In a model servo two gears turn on one fixed pin. This part holds the pin's lower end in a plastic deck. z is in mm from the servo's base.

- Pin: hardened dowel, 2.005 in diameter, lower end at z 22.8. It is pushed in from above and must not work loose.
- Deck: glass-filled nylon from z 22.6 to 24.0, with a 4.94 hole for this part. A rib closes part of the opening at z 22.6, so the part goes in from above.
- Running above it on the pin: a bronze pinion with its lower face at z 24.45, 3.5 across. The wheel round it has its underside at z 24.5. They turn at up to 2,500 rpm, greased, and may rest their weight here.
- Side load from the pin at stall: 55 N, reversing.
- Quantity: 50,000 a year.

Pressed straight into the nylon, the pin would bear on 2 x 1.2 mm and load it with 23 MPa, back and forth. A 5 mm bush brings that down to about 9 MPa. It is a 0.06 press in the deck's hole.

Brass turns quickly, holds a reamed bore and runs against bronze under this light thrust. The bore is 2.000, a 0.005 press on the pin. Dowels to m6 run from 2.002 to 2.008, so the bore must be held between 1.996 and 2.000, a press of 0.002 to 0.012; an ordinary H7 reamed hole, up to 2.010, would leave some pins loose. All of it, bore, outside and flange, is turned in one holding so that the pin stands square.

The flange is 5.8 across and 0.4 thick. It stops the bush on top of the deck and sets its height without measuring. Its upper face, at z 24.4, is the thrust face for the pinion, 0.05 below it, and still clears the wheel by 0.1, or by 0.05 once the pinion rests on it. The lower edge has a small chamfer to start it in the deck, and the bore one at the top to start the pin.

The part in build123d (millimetres):

```python
"""Lower pin bush. Pressed in the deck down to its flange, on which the first gear runs."""

from build123d import *

END_PLAY = 0.05
FIRST_Z = 24.5
PIN_D = 2.005  # ISO 8734 dowels, 2 m6
PIN_BUSH_PRESS = 0.005
LOWER_PIN_BUSH_D, LOWER_PIN_BUSH_Z, PIN_FLANGE_D, PIN_FLANGE_TOP = 5, 22.7, 5.8, FIRST_Z - 2 * END_PLAY
DECK_TOP = 24

bore_r, r = (PIN_D - PIN_BUSH_PRESS) / 2, LOWER_PIN_BUSH_D / 2
with BuildPart() as bush:
    with BuildSketch(Plane.XZ):
        Polygon((bore_r, LOWER_PIN_BUSH_Z), (r - 0.1, LOWER_PIN_BUSH_Z), (r, LOWER_PIN_BUSH_Z + 0.1), (r, DECK_TOP), (PIN_FLANGE_D / 2, DECK_TOP), (PIN_FLANGE_D / 2, PIN_FLANGE_TOP),
                (bore_r + 0.1, PIN_FLANGE_TOP), (bore_r, PIN_FLANGE_TOP - 0.1), align=None)
    revolve()

result = bush.part
```
